This part hangs a circuit board under the axle clamp of a balance board. It screws to four M3 bosses at ±17 mm along the axle and ±68 mm across it; their faces are height zero. The circuit board is 46 by 116 mm, and its upper face must lie 28 mm below zero. It has four holes, 36 by 64 mm apart, centred 2 mm outboard of the boss pattern. Two light gates, 13 by 6 mm and 10.8 mm high, stand up from it at ±47 mm across, in line with the middle of the boss pattern and with their long side along the axle, and flags come down into them from above with about 0.5 mm to spare each side. Between the bosses the clamp's bolt heads reach 22 mm below zero, out to 21 mm from the middle. Cables run 45 mm below zero. It carries only the board, over rough paving, and we need 200 a year.

The board has to hang low, past the bolt heads, and still be placed well for the flags. I make one bridge in PA12 by powder printing, since wells, webs and windows then need no tool.

The plate is 2 mm thick with its top 23 mm below zero, 1 mm clear of the bolt heads. Four wells rise from it to the bosses. Each has a 3 mm floor at the top for the screw head, so a short M3×10 is enough and the driver goes up inside. A 2 mm web joins the wells on each side, to stiffen them against shaking.

Four stands reach 3 mm below the plate and put the board's face at 28 mm. They run up through the plate to 10 mm of height, which gives 2.9 mm plastic screws enough length in 2.4 mm holes. Windows of 18 by 11 mm leave 2.5 mm round each light gate.

The model, in OpenSCAD:

```openscad
/*
Sensor carrier. A bridge under the axle clamp, on four wells; the light gates stand up through its windows.

x runs outboard along the axle from the middle of the balance board, so the middle of the boss pattern lies at x = 200;
y runs across the axle, and z = 0 is the faces of the bosses.
*/

$fn = 96;
eps = 0.01;

TRIGGERS = [[200, -47], [200, 47]];
TOWER_Z = 0;
SCREW_X = [183, 217];
SCREW_Y = 68;
CARRIER_SCREWS = [for (x = SCREW_X, s = [-1, 1]) [x, s * SCREW_Y]];
BOSS_R = 4.5;
FOOT_T = 3;
CARRIER_X = [178.5, 226];
CARRIER_Z = -25;
CARRIER_T = 2;
SENSOR_X = 202;
SENSOR_Z = -28;
SENSOR_HOLES = [for (x = [-18, 18], y = [-32, 32]) [x, y]];
CLEAR_M3 = 3.4;

half = SCREW_Y + BOSS_R + 0.5;
stands = [for (p = SENSOR_HOLES) [SENSOR_X + p[0], p[1]]];

module at(places) {
    for (p = places) translate(p) children();
}

module rounded_square(size, r) {
    offset(r = r) square([size[0] - 2 * r, size[1] - 2 * r], center = true);
}

module plate() {
    x0 = CARRIER_X[0] - 0.5;
    x1 = CARRIER_X[1];
    translate([(x0 + x1) / 2, 0, CARRIER_Z])
        linear_extrude(CARRIER_T)
            rounded_square([x1 - x0, 2 * half], 5);
}

module towers() {
    translate([0, 0, CARRIER_Z])
        linear_extrude(TOWER_Z - CARRIER_Z) {
            at(CARRIER_SCREWS) circle(BOSS_R + 0.3);
            for (s = [-1, 1])
                translate([(SCREW_X[0] + SCREW_X[1]) / 2, s * (SCREW_Y + 2)])
                    square([SCREW_X[1] - SCREW_X[0], CARRIER_T], center = true);
        }
}

module wells_and_windows() {
    translate([0, 0, SENSOR_Z])
        linear_extrude(TOWER_Z - FOOT_T - SENSOR_Z) {
            at(CARRIER_SCREWS) circle(3.2);
            at(TRIGGERS) rounded_square([18, 11], 2);
        }
}

module holes(places, diameter) {
    translate([0, 0, SENSOR_Z - eps])
        linear_extrude(TOWER_Z - SENSOR_Z + 2 * eps)
            at(places) circle(d = diameter);
}

difference() {
    union() {
        plate();
        towers();
        translate([0, 0, SENSOR_Z])
            linear_extrude(10)
                at(stands) circle(3.2);
    }
    wells_and_windows();
    holes(CARRIER_SCREWS, CLEAR_M3);
    holes(stands, 2.4);
}
```
